Needed: 500 a year of a short frame member for the left rear of a remote-controlled mower. It joins a chassis leg to the rear post and helps to carry the electrics box.

- The leg's rear face and the post's front face are 100.25 mm apart. The post is 31.75 mm square, and its foot is level with this member's underside.
- The outer faces of post and member must be flush, because a thin side panel lies on both.
- One ST5.5 tapping screw holds the panel here, 13 mm behind the leg and 14 mm above the underside.
- Load: half of a 20 kg box with jolts of three times its weight, about 300 N downward at the post.
- Outdoors, wet.

A 31.75 mm square tube in S235 continues the post's section, so the panel lies flat and the member meets the post over its whole section.

Strength does not decide the wall. As a cantilever the member sees 300 N × 0.1 m = 30 N m, which gives 30/2.12 = 14 MPa with 2 mm. The wall is there for the weld and for the tapping screw, which cuts its thread straight into it.

The piece is sawn square at both ends to 100.25 mm. A 4.3 mm pilot hole goes through the outer wall only, 13 mm from the front end and 14 mm above the underside. It is drilled in a jig, so the panel's holes line up once the frame is welded. Powder coat follows after welding.

CAD program (FreeCAD, mm):

```python
"""Left sill. x runs rearward from the leg's rear face, -y is outward, and z = 0 is the tube's centre line, 15.875 above its underside."""

import FreeCAD as App
import Part
from FreeCAD import Vector

TUBE, TUBE_WALL, TUBE_R = 31.75, 2, 3
PILOT = {4.2: 3.3, 5.5: 4.3}  # for tapping screws
TAIL_X = 468
SILL_Z = 289
PLATE_END = 336
PANEL_SCREWS = {"sill": [(349, 303)]}

MEMBERS = {"sill": ((PLATE_END, SILL_Z + TUBE / 2), (TAIL_X - TUBE, SILL_Z + TUBE / 2))}


def rounded_bar(length, size, radius):
    """A square bar along x from 0, with its long edges rounded."""
    bar = Part.makeBox(length, size, size, Vector(0, -size / 2, -size / 2))
    return bar.makeFillet(radius, [e for e in bar.Edges if e.BoundBox.XLength > length / 2])


def square_tube(length):
    """A tube along x from 0."""
    outside = rounded_bar(length, TUBE, TUBE_R)
    return outside.cut(rounded_bar(length, TUBE - 2 * TUBE_WALL, TUBE_R - TUBE_WALL))


name = "sill"
side = -1

start, end = MEMBERS[name]
tube = square_tube(end[0] - start[0])
for x, z in PANEL_SCREWS[name]:
    place = Vector(x - start[0], side * (TUBE / 2 + 1), z - start[1])
    tube = tube.cut(Part.makeCylinder(PILOT[5.5] / 2, TUBE_WALL + 2, place, Vector(0, -side, 0)))

result = tube
Part.show(result)
```
